Flat steel levers in a switch turn on M5 studs. Each stud needs a bearing that can be clamped tight while the lever stays free.

- Levers and plates: 3 mm thick, with 8.2 mm holes or slots of at least that width.
- Levers run 4 mm off the surface that carries the stud.
- A 15 mm washer and a self-locking M5 nut close each stack.
- Worst steady load, at the snap plate's pivot: about 900 N sideways by estimate, 620 N from the handle's arm and the rest from a spring-loaded roller.
- Two of the places act as end stops in slots; at one of them a spring throws the plate against the stop. In another, the stud and bearing turn together in a fixed plate.
- 10,000 operations through up to 58 degrees, greased, indoors.
- Five in each switch, so 15,000 a year.

The nut has to be tight and the lever loose, so the bush takes the clamping. Its journal is 3.3 mm long in a 3 mm plate, which leaves 0.3 mm of end play however hard the nut is pulled down.

The journal is 8 mm in diameter, 0.2 mm under the hole. At 900 N it bears 900 / (8 x 3) = 38 MPa, which greased brass can take over so short a swing. How the stop stands the blows of the thrown plate is to be tested. The 5.3 mm bore slips over the M5 stud and leaves a wall of 1.35 mm.

A flange 4 mm thick sets the lever's height off the surface, so no separate spacer is needed. At 16 mm across, it supports the lever well outside the hole.

C360 brass runs on steel without seizing and cuts quickly, which counts at 15,000 a year. The bush is turned from bar. The same piece serves as pivot and as stop, so the shop makes and stocks one part for five places.

CAD program (OpenSCAD, mm):

```openscad
// Pivot bush.

$fn = 96;

PLATE = 3;
BUSH_D = 8;
BUSH_L = PLATE + 0.3;
BUSH_FLANGE = [16, 4];
BUSH_BORE = 5.3;

// A round piece from its [radius, height] corners.
module turned(profile) {
    rotate_extrude()
        polygon(profile);
}

thick = BUSH_FLANGE[1];
journal = BUSH_L;

flange = BUSH_FLANGE[0];
top = thick + journal;

turned([
    [BUSH_BORE / 2, 0],
    [flange / 2, 0],
    [flange / 2, thick],
    [BUSH_D / 2, thick],
    [BUSH_D / 2, top],
    [BUSH_BORE / 2, top]
]);
```
